Close the open end of a robot wrist, over the electronics of its J6 joint. The joint's axis is y.

The metal barrel ends at y = 35, Ø91.6 outside with a 4 mm wall. Its rim has three M3 threads, 6 mm of grip each, on Ø79 at 60, 180 and 300° from +z toward +x. A second barrel, Ø92, crosses beside it: its axis runs along x at y = 0, z = 64, and your piece meets its flank too. Both seams are sealed by foam tape, 1.5 mm thick when free, that should work at 1.1 mm.

Inside, the joint's cards, Ø67, reach to y = 87, and a Ø6 harness loops past their edge.

It takes knocks and wiping with disinfectant, but carries no load. Staff remove it for service, with a driver from the far end. 120 a year.

With cards reaching to y = 87, this is a deep cup, notched on one side, and 120 a year don't repay a mould. I print it in PA12 powder, then fill and paint it.

The shell is 2.5 mm thick. It carries on the barrel's slight taper to Ø94 at y = 92, then closes in a cone to Ø70 at y = 106. The rim starts at y = 36.1, and a notch of 47.1 mm radius keeps the same 1.1 mm from the crossing barrel, so one tape thickness seals both.

The threads are at the rim but the driver comes from the far end, so I use M3 x 60 screws. Each runs in its own tube, with its head in a Ø7.5 recess. The tubes stand 1.1 mm beyond the rim and land on metal: they take the clamping force, and the tape is squeezed no further. That holds at 0.2 N m a screw, which puts 330 N on each tube's foot, Ø5.6 round a Ø3.4 bore: 21 MPa. The 1.2 N m usual for an M3 would make it 130 MPa and crush the PA12.

Disinfectant can stand in the recesses. Past a bare head it would run down the bore and come out under the tube's foot, inside the tape. So I put a bonded sealing washer for M3 under each head, 1 mm thick and Ø7 at most, to fit the recess. That leaves 5 mm of grip, which is enough for 330 N.

The model, in build123d:

```python
"""Pitch cap."""

from build123d import *

WRIST_OFFSET = 64  # J6 to J7
J6_Y = -61
J7_X = 66
HEAD = {2: 3.8, 3: 5.5, 4: 7, 5: 8.5}
CLEAR = {3: 3.4, 4: 4.5, 5: 5.5}
EDGE, LEAD_IN = 0.3, 0.5  # chamfers
RETAINED = 0.02
JOINT_SIZES = dict(
    tag=("small", "medium", "large"),
    flange_d=(88, 113, 148), flange_t=(9, 13, 13),
    screw=(3, 4, 5), screw_l=(12, 16, 20), mount_pcd=(79, 103, 136), clamp_pcd=(63, 87.5, 112),
    pilot_d=(71, 95, 124), lug_h=(12, 15, 18), lug_w=(8, 10, 12), gear_d=(64, 89, 115), cup_room_d=(46, 66, 85),
    hub_d=(42, 60, 80), spigot_d=(24, 36, 50), hub_pcd=(35, 50, 68), link_wall=(7.5, 10, 12), dowel_l=(8, 10, 12),
    seal_od=(52, 75, 100), seal_w=(4, 8, 8), seal_g=(5, 22, 50),  # output seal, a slim section
    roller_d=(30, 50, 70), roller_od=(55, 80, 100), roller_w=(10, 13, 13), roller_pcd=(42.1, 64.3, 84.2),  # crossed roller bearing
    roller=(3.8, 4.9, 4.9), roller_kn=(8.36, 20.9, 27.7), roller_g=((71, 49), (157, 113), (200, 150)),
    inner_land=(36, 57, 78), outer_land=(48, 72, 92), clamp_t=(4, 5, 6),  # what clamps its rings
    gear=(17, 25, 32), ratio=(120, 160, 160), gear_nm=(31, 87, 178), gear_g=((75, 30, 45), (210, 84, 120), (445, 178, 250)),  # strain wave cup set
    spline_od=(60, 85, 110), spline_w=(6.5, 10, 14), spline_pcd=(54, 75, 100), spline_screw_l=(16, 25, 30), short_screw_l=(12, 20, 25), cup_l=(21.4, 21.8, 23.8),
    boss_d=(27, 40, 52), boss_t=(3.5, 5.5, 7), boss_pcd=(19, 30, 40), boss_screws=(6, 8, 8), nose_d=(13, 20, 26), boss_screw_l=(8, 12, 16),
    mouth_z=(-8, -18, -16), grommet_d=(14, 18, 22),  # the floor of the output hub's hollow, and the seats of guide bush and grommet
    tube_d=(10, 14, 20), shaft_d=(15, 20, 25), input_seal_d=(20, 26, 30), input_seal_od=(28, 34, 40),
    v_ring_h=(3, 3, 4), v_ring_w=(4.5, 4.5, 6), head_d=(20, 24, 33),  # V-ring VA 10, 14 or 20: its section and fitted width, and the shaft's head, on which its lip runs
    ball=("6802", "6804", "6805"), ball_od=(24, 32, 37), ball_w=(5, 7, 7),
    nut_d=(21, 28, 35), wave_bore=(20, 26.4, 30.6), wave_t=(0.3, 0.4, 0.4), wave_free=(2.8, 3, 3.7), wave_n=(30, 50, 55), wave_g=(0.3, 0.744, 1),  # the shaft's lock nut, the rear bearing's wave washer
    cage_od=(58, 80, 100), cage_id=(49, 68, 92), window_d=(32, 40, 50), window_r=(38, 50.5, 65), ring_d=(67, 88, 110), ring_pcd=(61.5, 82, 102), ring_screw=(3, 3, 4),
    brake_d=(46, 64, 76), brake_pcd=(38, 55, 67), spring_l=(15, 18, 22), spring_screw_l=(18, 20, 25), magnet_l=(10, 11, 14),
    spring_nm=(0.5, 1.2, 2.4), magnet_nm=(0.4, 1.2, 2.4), spring_g=((105, 14), (250, 26), (420, 38)), magnet_g=((39, 13), (90, 28), (178, 47)),
    stator_od=(50, 70, 85), stack=(8, 10, 23), motor_l=(16, 20, 34), gap_d=(35, 51, 63), rotor_bore=(26, 40, 51), rim=(1.6, 2, 2.2),
    motor_nm=(0.25, 0.75, 2.4), phase_lead=(1.3, 1.8, 2.2), motor_g=((40, 43, 33, 2), (89, 103, 72, 3), (291, 170, 191, 4)),
    magnet_ring_d=(20, 36, 44), carrier_bore=(43, 66, 81), tail=("6701", "6703", "6705"), tail_d=(12, 17, 25), tail_od=(18, 23, 32), tail_g=((2, 1), (3, 1.5), (5, 2.5)),  # the output's encoder and its bearing
    card_d=(67, 78, 100), plug_x=(15, 20, 25), plug_y=(25, 27, 40),  # mouths of the harness sockets on the card
    rated=(17.5, 78, 178), peak=(49, 160, 330), speed=(180, 120, 60),  # at the output, N m and degrees a second
)
SHOULDER_T = 2
MOTOR_WALL = 2.5
GENERATOR_HUB = 6
THIN_WALL = 1
BRAKE_SHIM = 0.5  # a keyed shim before the magnet brake's armature, picked in steps of 0.05 for an air gap of 0.2
FOIL_T = 0.2  # friction foils on both faces of the output hub
WAVE_H = 1.6
DISC_SPIGOT = 1
CUP_STAND = 1
MOUTH_WALL = 3
GROMMET_T = 3
KEY_L = 10
BRAKE_KEY_L = 20
DISC_T = 1.5
MAGNET_RING_W = 3.5
MAGNET_RING_T = 3
READER_W = 5.5
READER_GAP = 0.5
ENCODER_COLLAR = 5
TAIL_W = 4
CARRIER_EAR = 4
SPACER_L = 6  # length of the hexagon, the height that it gives
BOARD_T = 1.6


class Joint:
    """One column of JOINT_SIZES, and the levels that follow from it."""

    def __init__(self, column):
        vars(self).update({name: row[column] for name, row in JOINT_SIZES.items()})
        self.z_roller = 2 - self.flange_t
        self.z_hub_back = self.z_roller - self.roller_w
        self.z_clamp = self.z_hub_back - self.clamp_t
        self.z_hub_end = self.z_clamp - CUP_STAND
        self.z_cup = self.z_hub_end - FOIL_T
        self.z_boss = self.z_cup - self.boss_t
        self.z_nose = self.z_boss + LEAD_IN
        self.z_hub_grommet = self.mouth_z - GROMMET_T
        self.z_tube = self.z_hub_grommet - THIN_WALL
        self.z_spline = self.z_cup - self.cup_l
        self.z_spline_back = self.z_spline - self.spline_w
        self.z_split = self.z_spline - self.spline_w / 2
        self.z_window = self.z_spline_back - self.screw - 1
        self.z_front_ball = self.z_spline_back - GENERATOR_HUB
        self.z_floor = self.z_front_ball - self.ball_w - SHOULDER_T
        self.z_magnet = self.z_floor - self.spring_l - 1
        self.z_brake_hub = self.z_magnet + BRAKE_SHIM
        self.z_wall = self.z_magnet - self.magnet_l
        self.z_ring = self.z_wall - SHOULDER_T
        self.z_wall_back = self.z_ring - self.ball_w
        self.z_stack = self.z_wall_back - 1.5 - (self.motor_l - self.stack) / 2
        self.z_disc = self.z_stack - self.stack - 2
        self.z_disc_back = self.z_disc - DISC_T
        self.z_nut = self.z_disc - DISC_SPIGOT
        self.z_thread = self.z_nut - EDGE
        self.z_shaft_end = self.z_disc_back - 3
        self.z_shim = self.z_ring + WAVE_H
        self.z_motor_back = self.z_wall_back - 1.5 - self.motor_l
        self.z_collar = self.z_motor_back - 2
        self.z_magnet_ring = self.z_shaft_end - 1
        self.z_set_screw = self.z_magnet_ring - MAGNET_RING_W - ENCODER_COLLAR / 2
        self.z_plate = self.z_set_screw - ENCODER_COLLAR / 2 - 0.5
        self.z_tail = self.z_plate - TAIL_W
        self.z_tube_end = self.z_tail + THIN_WALL
        self.z_tail_grommet = self.z_tail - 0.5 - THIN_WALL - GROMMET_T
        self.z_card = self.z_tail - SPACER_L
        self.z_monitor = self.z_card - BOARD_T - SPACER_L
        self.z_bridge = self.z_collar - CARRIER_EAR / 2
        self.keys = ((self.z_spline - GENERATOR_HUB, KEY_L), (self.z_magnet, BRAKE_KEY_L), (self.z_stack - self.stack / 2, KEY_L))  # middle and length
        self.mouth_d = self.spigot_d - 2 * MOUTH_WALL  # of the output hub, where the harness leaves it
        self.tube_bore = self.tube_d - 2 * THIN_WALL
        self.pitch_d = self.gear * 2.54  # the gear's size is its pitch circle in tenths of an inch
        self.spacer_d = self.shaft_d + 2.5  # what may touch a ball bearing's inner ring
        self.brake_hub_d = self.shaft_d + 6  # of the spring brake's disc, and of the shim behind it
        self.ball_seat = self.ball_od + RETAINED
        self.motor_d = self.stator_od + 2 * MOTOR_WALL
        self.flat = self.motor_d / 2 + 0.3
        self.disc_d, self.disc_bore, self.magnet_ring_bore = self.gap_d - 2, self.rotor_bore - 4, self.magnet_ring_d - 2 * MAGNET_RING_T
        self.optical_r, self.magnetic_r = self.disc_d / 2 - 2.3, self.magnet_ring_d / 2 + READER_GAP + READER_W / 2
        self.lead_r = self.stator_od / 2 - 5.5
        self.terminal_r, self.notch_r = self.lead_r - 1, self.lead_r + 7  # of the motor's terminal on the card, and of the notch before it
        self.pad_r = (self.hub_pcd + HEAD[self.screw] + 1) / 2  # of the face under the heads of the hub's screws
        self.sink = self.screw + 0.5  # depth of the flange's counterbores
        self.pocket_d, self.pocket_depth = HEAD[self.screw] + 0.4, self.screw + 0.2  # in the cage, over the heads of the short spline screws
        self.flange_grip = self.screw_l - self.flange_t + self.sink  # how far each screw goes into its thread
        self.hub_grip = self.screw_l - self.link_wall - FOIL_T
        self.boss_grip = self.boss_screw_l - self.boss_t - FOIL_T
        self.spline_grip = max(self.spline_screw_l - (self.z_spline - self.z_window), self.short_screw_l - self.spline_w)
        self.brake_grip = self.spring_screw_l - self.spring_l + 3


SMALL, MEDIUM, LARGE = (Joint(column) for column in range(3))
SHELL = 2.5
BLEND = 2
WRIST_CAP_GAP = 1.1
WRIST_CAP_RECESS = 7.5
PITCH_FRONT_R, PITCH_SEAM_Y, PITCH_REAR_Y, PITCH_REAR_R, PITCH_CAP_Y, PITCH_CAP_R = 44, 35, 92, 47, 106, 35
ROLL_R = 46
ROLL_REAR_X = -78
ROLL_CAP_X = -92
ROLL_CAP_R = 34
WRIST_CAP_PCD = 79
PITCH_SCREW_L = 60
WRIST_CAP_GRIP = 6  # of which the sealing washer under each head takes 1
UP = (Align.CENTER, Align.CENTER, Align.MIN)


def along_y(x=0, z=0):
    return Plane((x, 0, z), x_dir=(0, 0, 1), z_dir=(0, 1, 0))


def along_x(z=0):
    return Plane((0, 0, z), x_dir=(0, 0, -1), z_dir=(1, 0, 0))


def broken(corners, edge=EDGE):
    """The (radius, z) corners of a turned section, with its square outside edges chamfered. A third number is that corner's own chamfer."""
    points = [Vector(c[0], c[1]) for c in corners]
    around = list(zip(points[-1:] + points[:-1], points, points[1:] + points[:1]))
    sense = sum(p.cross(after).Z for _, p, after in around)
    outline = []
    for corner, (before, p, after) in zip(corners, around):
        size, back, ahead = corner[2] if len(corner) > 2 else edge, (before - p).normalized(), (after - p).normalized()
        square = p.X and size and abs(back.dot(ahead)) < 1e-6 and ahead.cross(back).Z * sense > 0
        outline += [p + back * size, p + ahead * size] if square else [p]
    return [(p.X, p.Y) for p in outline]


def section(corners, edge=EDGE, at=Plane.XY):
    """The sketch of a turned section about the z of that plane."""
    side = Plane(at.origin, x_dir=at.x_dir, z_dir=-at.y_dir)
    return Face(Wire.make_polygon([side.from_local_coords(p) for p in broken(corners, edge)]))


def turned(*corners, at=Plane.XY, blend=0):
    """blend: the radius on its blunt corners."""
    face, points = section(corners, 0, at), [Vector(c[0], c[1]) for c in corners]
    blunt = [p for before, p, after in zip(points, points[1:], points[2:]) if blend and 10 < (p - before).get_angle(after - p) < 70]
    if blunt:
        face = face.fillet_2d(blend, [face.vertices().sort_by_distance(at.from_local_coords((p.X, 0, p.Y)))[0] for p in blunt])
    return Solid.revolve(face, 360, Axis(at.origin, at.z_dir))


def circle(pcd, count, start=0, z=0, back=False):
    """Places on a screw circle at that z. Holes and screws go in toward -z, or from the back toward +z."""
    return [Rot(0, 0, start + 360 * k / count) * Pos(pcd / 2, 0, z) * Rot(180 * back, 0, 0) for k in range(count)]


def taper(x, x0, r0, x1, r1):
    return r0 + (r1 - r0) * (x - x0) / (x1 - x0)


def pitch_barrel(wall=0, start=J6_Y + SMALL.flange_t, end=None):
    """The J6 barrel between two values of y."""
    r = lambda y: taper(y, J6_Y + SMALL.flange_t, PITCH_FRONT_R, PITCH_REAR_Y, PITCH_REAR_R) - wall
    knee = PITCH_REAR_Y - wall * 0.4
    rear = [(r(end), end), (0, end)] if end else [(r(knee), knee), (PITCH_CAP_R - wall * 0.4, PITCH_CAP_Y - wall), (0, PITCH_CAP_Y - wall)]
    return turned((0, start), (r(start), start), *rear, at=along_y(), blend=BLEND)


def roll_barrel(wall=0, start=J7_X - SMALL.flange_t, end=None):
    """The crossing barrel, J7's, between two values of x, likewise."""
    r = ROLL_R - wall
    rear = [(r, end), (0, end)] if end else [(r, ROLL_REAR_X + wall * 0.4), (ROLL_CAP_R - wall * 0.4, ROLL_CAP_X + wall), (0, ROLL_CAP_X + wall)]
    return turned((0, start), (r, start), *rear, at=along_x(WRIST_OFFSET), blend=BLEND)


PITCH_CAP_SCREWS = [Location(along_y()) * spot for spot in circle(WRIST_CAP_PCD, 3, 60, PITCH_SEAM_Y)]


def screw_recesses(spots, d, seat, recess):
    with Locations(*spots):
        Cylinder(CLEAR[d] / 2, seat, align=UP, mode=Mode.SUBTRACT)
    with Locations(*[spot * Pos(0, 0, seat) for spot in spots]):
        Cylinder(recess / 2, 60, align=UP, mode=Mode.SUBTRACT)


def pitch_seat(gap):
    """What the pitch cap keeps this far from, besides its seam: the crossing barrel."""
    return roll_barrel(-gap)


def wrist_cap(outside, inside, seat, spots, screw_l):
    """A deep cap, notched for the other barrel, with a tube round each of its long screws. The tubes limit the squeeze of its tape."""
    head, post = screw_l - WRIST_CAP_GRIP, WRIST_CAP_RECESS / 2 + 1.5
    tube = turned((0, 0), (4.2, 0), (4.2, head - 4), (post, head - 2), (post, 100), (0, 100))
    with BuildPart() as cap:
        add(outside)
        add(inside.cut(*[spot * tube for spot in spots]), mode=Mode.SUBTRACT)
        add(seat, mode=Mode.SUBTRACT)
        with Locations(*spots):
            Cylinder(2.8, head / 2, align=UP)
        screw_recesses(spots, 3, head, WRIST_CAP_RECESS)
    return cap.part


start = PITCH_SEAM_Y + WRIST_CAP_GAP

result = wrist_cap(pitch_barrel(0, start), pitch_barrel(SHELL, start), pitch_seat(WRIST_CAP_GAP), PITCH_CAP_SCREWS, PITCH_SCREW_L)
```
